This is the moving core of a small, normally closed solenoid gas valve. It carries the seal and is lifted 0.2 mm by a coil. Heights are from the seal's face, valve shut.

- Guide tube: 7 mm bore. The fixed pole's face is at 29 mm; the gap there must be 0.6 mm.
- A stop face round the tube's mouth lies at 4.0 mm, inside a 12 mm recess.
- A flat spring, 0.15 mm thick with a 4.6 mm hole, has its hub's underside at 2.6 mm. A pressed-on cap, 6 mm outside and 4.5 mm bore, holds it from below.
- Inside the cap sit a 3 mm seal, its backing and a 2.8 mm coil spring, 5.5 mm deep in all.
- A rubber ring, 4.2 mm bore and 1.2 mm thick, sits from 17.9 to 19.1 mm. Its lobes flex 0.25 mm each way.
- Magnetic pull up to 5 N; dry gas to 10 bar.
- Yearly need: 2,000.

The core must carry flux and stand bare in the gas, so it is 430 stainless, turned from magnetically annealed bar and passivated.

Its body is 6.8 mm across, 0.1 mm clear of the tube all round. The top ends at 28.4 mm, which leaves the 0.6 mm pole gap. An 8.5 mm collar has its upper face at 3.8 mm and meets the stop after 0.2 mm, so the core never touches the pole and cannot stick to it.

Below the collar a 6 mm shoulder lies on the spring's hub. The 4.53 mm nose passes through the spring and takes the cap with 0.03 mm interference. A 3.1 mm pocket, with its floor at 5.5 mm, holds the seal, backing and coil spring.

The rubber ring has a groove of 4.2 mm diameter. For 0.6 mm on each side the body is relieved to 5.2 mm, so the lobes can flex their 0.25 mm without rubbing on steel, while 0.5 mm of flank still holds the ring.

The part in OpenSCAD (millimetres):

```openscad
// Armature.

$fn = 96;

eps = 0.01;

TIGHT = 0.03;
LEAD = 0.3;
STROKE = 0.2;
PRELOAD = 0.2;
SPRING_Z = 18;
SPRING_T = 0.15;
SEAT_Z = 15.6;
SEAL_T = 1;
BACKING_T = 0.5;
POCKET_D = 3.1;
SEAL_SPRING_L = 4;
NOSE_D = 4.5;
CAP_D = 6;
ARMATURE_D = 6.8;
ARMATURE_TOP = 44;
COLLAR_D = 8.5;
COLLAR_T = 0.6;
STOP_Z = 19.6;
DAMPER_Z = 33.5;
DAMPER_T = 1.2;
DAMPER_ID = 4.2;
RELIEF_D = 5.2;  // frees the lobes on both sides of their groove
RELIEF_L = 0.6;
TUBE_OD = 8;

LEDGE = SPRING_Z + PRELOAD - SEAT_Z;  // the cap's rim holds the hub of the flat spring above its free plane
ARMATURE_L = ARMATURE_TOP - SEAT_Z;
COLLAR_TOP = STOP_Z - STROKE - SEAT_Z;
POCKET_L = SEAL_T + BACKING_T + SEAL_SPRING_L;
ARMATURE_NOSE = [
    [NOSE_D + TIGHT - LEAD, 0.2],
    [NOSE_D + TIGHT, 0.2 + LEAD],
    [NOSE_D + TIGHT, LEDGE + SPRING_T],
    [CAP_D, LEDGE + SPRING_T],
    [CAP_D, COLLAR_TOP - COLLAR_T],
    [COLLAR_D, COLLAR_TOP - COLLAR_T]
];
ARMATURE_BODY = [
    [COLLAR_D, COLLAR_TOP],
    [ARMATURE_D, COLLAR_TOP],
    [ARMATURE_D, ARMATURE_L - LEAD],
    [ARMATURE_D - 2 * LEAD, ARMATURE_L]
];

// Revolves an outline of [diameter, z] about z.
module turned(profile) {
    rotate_extrude()
        polygon(concat(
            [[0, profile[0][1]]],
            [for (p = profile) [p[0] / 2, p[1]]],
            [[0, profile[len(profile) - 1][1]]]
        ));
}

// Ring that reaches down from z = top by depth.
module groove(top, outside, inside, depth) {
    translate([0, 0, top - depth])
        difference() {
            cylinder(d = outside, h = depth);
            translate([0, 0, -eps])
                cylinder(d = inside, h = depth + 2 * eps);
        }
}

difference() {
    turned(concat(ARMATURE_NOSE, ARMATURE_BODY));
    groove(DAMPER_Z + DAMPER_T - SEAT_Z, TUBE_OD, DAMPER_ID, DAMPER_T);
    groove(DAMPER_Z + DAMPER_T + RELIEF_L - SEAT_Z, TUBE_OD, RELIEF_D, DAMPER_T + 2 * RELIEF_L);
    cylinder(d = POCKET_D, h = POCKET_L);
}
```
